Adapter cards in a server are held down at their edges by clips that a finger turns aside, two of this hand in each node and 100,000 a year. Each turns on a post's 4.2 mm journal, between a 9 mm wave washer that pushes up with 10 N and, 7.5 mm above the washer, a fixed screw head 5.6 mm in diameter and 2.4 mm high. The card's top edge lies up to 8 mm above the washer, and a knock can lift it with 10 N; the clip must stay wherever it is left.

The clip is a hub with a flag, moulded in blue PC-ABS so that the user sees what to touch. The mould parts under the flag.

The hub is 9 mm across, matching the washer, with a 4.55 mm bore that turns freely on the journal. At 7.5 mm up, the bore widens to 6.2 mm and makes a shoulder under the screw head. The washer presses the hub against the head, and that friction holds the clip at any angle. The head sinks 1.1 mm below the top.

The flag's underside is 8 mm up, level with the highest card. It is 8 mm wide, 3 mm thick and reaches 23 mm from the axis. With 10 N at its very end the root sees 10 × 18.5 / 12 = 15 MPa, even without the rib. The rib on top, 2.8 mm high, is there for the finger to push.

CAD program (CadQuery, mm):

```python
"""Rear adapter clip."""

import cadquery as cq

JOURNAL_D = 4.2
JOURNAL_H = 8

CLIP_SEAT, FLAG_Z, FLAG_END = JOURNAL_H - 0.5, (8, 11), 23
side = 1

flag_t = FLAG_Z[1] - FLAG_Z[0]

# drafted sleeve, narrowing downwards from the flag
sleeve = (
    cq.Workplane("XY", origin=(0, 0, FLAG_Z[0]))
    .workplane(invert=True)
    .circle(9 / 2)
    .extrude(FLAG_Z[0], taper=1)
)
collar = cq.Workplane("XY", origin=(0, 0, FLAG_Z[0])).circle(9 / 2).extrude(flag_t)

flag = (
    cq.Workplane("XY", origin=(0, 0, FLAG_Z[0]))
    .polyline([(side * x, y) for x, y in ((0, 1), (4, -1), (8, 3), (8, FLAG_END), (0, FLAG_END))])
    .close()
    .extrude(flag_t)
    .edges("|Z")
    .fillet(1.5)
)

# finger rib
rib = (
    cq.Workplane("XY", origin=(side * 4, 14, FLAG_Z[1]))
    .rect(1.4, 16)
    .extrude(2.8)
    .edges("|Z")
    .fillet(0.6)
)

# journal bore from below, wider recess from above
bore = cq.Workplane("XY").circle((JOURNAL_D + 0.35) / 2).extrude(CLIP_SEAT, taper=0.6)
recess = (
    cq.Workplane("XY", origin=(0, 0, FLAG_Z[1]))
    .workplane(invert=True)
    .circle(6.2 / 2)
    .extrude(FLAG_Z[1] - CLIP_SEAT, taper=1)
)

result = sleeve.union(collar).union(flag).union(rib).cut(bore).cut(recess)
```
